A tilting camera hangs under a toy quadcopter, and this half of its housing is the one that the servo turns, with up to 60 mN m at stall. Take the tilt axis as z, the view along -x, y up at level and the joint with the other half at z 0: the servo's horn, 6 mm wide and 9 mm between end centres, lies at z 11.5 to 13.5 and points to +x; a 26 mm square camera board, 1.2 thick, has its back at x -14; a trim ring with an 11.8 mm radius neck and a flat below, at y -11.2, sits in the front wall at x -25; and a fixed neck, 9 mm wide and reaching z 3, enters from above through 90° of tilt, with the servo's lead beside it up to z 5. Two 1.7 mm screws come from the other half at (11, -13) and (-9.5, -14), through tubes that rise to z 1 and carry collars of 4 mm bore up to z 2; that half also has a hole for a dowel at (-9.5, 14). A 1.6 mm lead and a 0.8 mm aerial leave upward at x -17.5, nothing may rise over 27 mm above the axis, and 30,000 are made a year.

To turn this half without a screw, the horn lies in a moulded pocket about 6.1 mm wide. At stall the pocket's end takes roughly 60 / 9 = 6.7 N, which ABS carries easily. A post ends 0.1 mm behind the horn and keeps it in.

The shell is half of a round body of 22.5 mm radius and 50 mm length, with a 1.2 mm wall. The rear edge is rounded to 18 mm, so that it rises only 26.3 mm above the axis as the camera tilts.

A slot 11 mm wide across both halves lets the fixed neck pass, and its ends serve as stops just beyond the 90°. Two ribs with 1.4 mm slots hold the board's edge. Half of the ring's seat and half of the lead's hole are open at the joint, so ring, board and lead are simply laid in. Two bosses take the screws and sit in the other half's collars with about 0.1 mm of play; together with a 2.2 mm dowel they align the halves. The mould needs no slide.

CAD program (build123d, mm):

```python
"""Camera left."""

import functools
import math
from build123d import *

WALL = 1.2
DRAFT = 0.6
GAP = 0.1
SMALL = dict(d=1.7, pilot=1.35, clear=1.9, head=3.7, boss=3.9, tube=5.7)  # seats of the 1.7 tapping screws
CAM_R, CAM_BACK, CAM_FRONT, CAM_ROUND = 22.5, 25, 25, (18, 10)
BEZEL_NECK_R, BEZEL_FLAT = 11.8, 11.2
CAM_SLOT, CAM_SCREWS, CAM_DOWEL = (-5.4, 5.5), ((11, -13), (-9.5, -14)), (-9.5, 14)  # the slot's ends and half width
CAM_LEAD_X, CAM_LEAD = -17.5, (1.4, 2.2)  # lead and aerial leave on the seam; half sizes of their hole
MODULE_X, MODULE_HALF, MODULE_T = -14, 13, 1.2  # camera board
HORN_Z = (11.5, 13.5)
HORN_W = 6
HORN_L = 9


def ruled(*sections):
    """A solid with straight sides through polygons of space points."""
    return Solid.make_loft([Wire.make_polygon(s) for s in sections], ruled=True)


def taper(root, tip, draft=DRAFT):
    return abs(tip - root) * math.tan(math.radians(draft))


def block(x0, x1, y0, y1, z0, z1):
    (x0, x1), (y0, y1), (z0, z1) = sorted((x0, x1)), sorted((y0, y1)), sorted((z0, z1))
    return Solid.make_box(x1 - x0, y1 - y0, z1 - z0, Plane((x0, y0, z0)))


def rod(x, y, z0, z1, d):
    return Solid.make_cylinder(d / 2, abs(z1 - z0), Plane((x, y, min(z0, z1))))


def cone(x, y, z0, z1, d0, d1):
    return Solid.make_cone(d0 / 2, d1 / 2, abs(z1 - z0), Plane((x, y, z0), z_dir=(0, 0, z1 - z0)))


def post(x, y, root, tip, d):
    """A drafted boss or core pin, d across at its tip."""
    return cone(x, y, root, tip, d + 2 * taper(root, tip), d)


def pilot(x, y, mouth, floor, d):
    """A drafted hole for a screw, d across at half its depth."""
    return post(x, y, mouth, floor, d - taper(mouth, floor))


def rib(x0, x1, y0, y1, root, tip):
    """A drafted rib or blade of steel, with these sizes at its tip."""
    (x0, x1), (y0, y1) = sorted((x0, x1)), sorted((y0, y1))
    return ruled(*([(x0 - g, y0 - g, z), (x1 + g, y0 - g, z), (x1 + g, y1 + g, z), (x0 - g, y1 + g, z)] for g, z in ((taper(root, tip), root), (0, tip))))


def within(room, shapes):
    """Bosses and ribs, trimmed to the middle of the wall that they stand on."""
    return [solid for shape in shapes for solid in (shape & room).solids()]


@functools.cache
def capsule(side, wall=0.0):
    """Half of the camera's body. With a wall: the room inside."""
    with BuildPart() as shell:
        with BuildSketch() as outline:
            with Locations(((CAM_BACK - CAM_FRONT) / 2, 0)):
                Rectangle(CAM_BACK + CAM_FRONT - 2 * wall, CAM_R - wall, align=(Align.CENTER, Align.MIN))
            fillet(outline.vertices().group_by(Axis.Y)[-1].sort_by(Axis.X)[-1], CAM_ROUND[0] - wall)
            fillet(outline.vertices().group_by(Axis.Y)[-1].sort_by(Axis.X)[0], CAM_ROUND[1] - wall)
        revolve(axis=Axis((0, 0, 0), (side, 0, 0)), revolution_arc=180)
    return shell.part


def camera_notches(side):
    """What is open toward the parting: the slot for the mount, whose ends are the stops, the bezel's seat and the lead's hole."""
    end, half = CAM_SLOT
    seat = Plane.YZ * rod(0, 0, -CAM_FRONT - 1, -CAM_FRONT + 2, 2 * (BEZEL_NECK_R + GAP)) & block(-40, 0, -BEZEL_FLAT - GAP, 20, -20, 20)
    lead = rib(CAM_LEAD_X - CAM_LEAD[0], CAM_LEAD_X + CAM_LEAD[0], CAM_R - 4, CAM_R + 1, -side, side * CAM_LEAD[1])
    return [rib(end, 40, end, 40, -side, side * half), seat, lead]


def module_ribs(side):
    """Two slotted ribs hold the edge of the camera's board."""
    slot = rib(MODULE_X - MODULE_T - GAP, MODULE_X + GAP, -12, 12, 0, side * (MODULE_HALF + 1.5 * GAP))
    return [rib(MODULE_X - MODULE_T - 1.6, MODULE_X + 1.6, y - 0.5, y + 0.5, side * CAM_R, side * (MODULE_HALF - 2)) - slot for y in (-8.5, 8.5)]


def horn_outline(wide, root, tip):
    with BuildPart() as horn:
        for z, grow in ((root, taper(root, tip)), (tip, 0)):
            with BuildSketch(Plane.XY.offset(z)):
                SlotCenterPoint((HORN_L / 2, 0), (0, 0), wide + 2 * grow)
        loft()
    return horn.part


with BuildPart() as half:
    add(capsule(1))
    add(capsule(1, WALL), mode=Mode.SUBTRACT)
    fence = horn_outline(HORN_W + 2.2, CAM_R, HORN_Z[0] - 0.3) - horn_outline(HORN_W - 0.1, HORN_Z[0] - 0.3, CAM_R)  # round the servo's horn
    add(within(capsule(1, WALL / 2), [fence, post(0, 0, CAM_R, HORN_Z[1] + GAP, 2.4), *module_ribs(1), *(post(x, y, CAM_R, 1, SMALL["boss"]) for x, y in CAM_SCREWS)]))
    add(within(capsule(1, WALL / 2) + rod(*CAM_DOWEL, -3, 1, 6), [post(*CAM_DOWEL, CAM_R, -3, 2.2)]))  # a dowel
    add([pilot(x, y, 1, 10, SMALL["pilot"]) for x, y in CAM_SCREWS], mode=Mode.SUBTRACT)
    add(camera_notches(1), mode=Mode.SUBTRACT)

result = half.part
```
